This shaft turns a small carrier inside a 125 °C chamber while the carrier slides along it. The motor and the encoder sit outside, one at each end.

Datum is midway between two side plates whose outer faces are at ±179.5 mm. Each plate holds a ball bearing, 10 mm bore and 6 mm wide, flush with its outer face. The inner rings are 13.8 mm outside; the shields begin there, set back 0.3 mm. The right-hand bearing can float in its plate.

On the right, a coupling with a 10 mm bore begins at 182.4 mm, and the shaft must end before 192.4 mm. On the left, the encoder's hub, also 10 mm bore, sits from 183 to 193 mm; there is room to 200 mm.

The carrier has a hexagon bore of 12.85 mm across flats, is 48 mm long and travels 100 mm each way. It weighs about 0.2 kg. Peak torque is 0.4 N m. No lubricant is allowed. 60 a year.

The carrier needs a hexagon over 48 + 2 × 100 = 248 mm of the shaft's 385 mm, so I start from drawn 12.7 mm hexagon bar and turn only the ends. Nothing has to be milled or splined. Free-machining 303 stainless resists rust without oil and turns well.

The hexagon runs 345 mm, to ±172.5 mm. It is 14.7 mm across its corners, 0.9 mm more than the bearings' inner rings, so if it ran right up to them its corners would turn only 0.3 mm in front of the shields. The last 1 mm before each bearing is therefore turned round to 12.5 mm. It ends at ±173.5 mm as the shoulder for the inner ring, and keeps the corners 1.3 mm from the shields.

The journals are 10.01 mm, a light press in the bearings. The coupling and the encoder's hub are clamps for a 10 mm shaft and may not go onto 10.01 mm, so from 180 mm outward both ends are turned to 10 h6, 9.991 to 10.000 mm.

On the left the shaft ends at 193.5 mm, so the encoder's hub sits on it fully. On the right it ends at 191.5 mm, which gives the coupling 9 mm of grip and stays 0.9 mm short of its limit. Both ends have 0.5 mm chamfers.

Strength is no issue: 0.4 N m on a 10 mm journal is 16 × 400 / (π × 1,000) = 2 MPa. Under its own weight and the carrier's the bar sags about 0.01 mm. When it heats, it pushes the floating bearing outward.

CAD program (CadQuery, mm):

```python
"""Spline shaft. Its axis is z, which runs from the datum to the right, toward the coupling."""

import math
import cadquery as cq

SHEET = 1.52
TOWER_X = -145.5
TOWER_HALF = 228.5
PATH_X = -168  # the datum, midway between the side plates, as it lies in the machine
LID_LEFT = TOWER_X - TOWER_HALF - PATH_X
SKIN_GAP = 25  # left skin to side plate
PLATE_OUT = -LID_LEFT - SHEET - SKIN_GAP

SPLINE = 12.7
BEARING_AT = PLATE_OUT - 6

hexagon = (
    cq.Workplane("XY", origin=(0, 0, 1 - BEARING_AT))
    .polygon(6, 2 * SPLINE / math.sqrt(3))
    .extrude(2 * (BEARING_AT - 1))
)

shaft = (
    cq.Workplane("XY", origin=(0, 0, -PLATE_OUT - 14))
    .circle(10 / 2)
    .extrude(2 * PLATE_OUT + 26)  # h6, for the clamps of coupling and encoder
    .edges("%CIRCLE")
    .chamfer(0.5)
    .union(cq.Workplane("XY").cylinder(2 * PLATE_OUT + 1, 10.01 / 2))  # m5, for the bearings
    .union(cq.Workplane("XY").cylinder(2 * BEARING_AT, 12.5 / 2))  # round shoulders, smaller than the bearings' inner rings
    .union(hexagon)
)

result = shaft
```
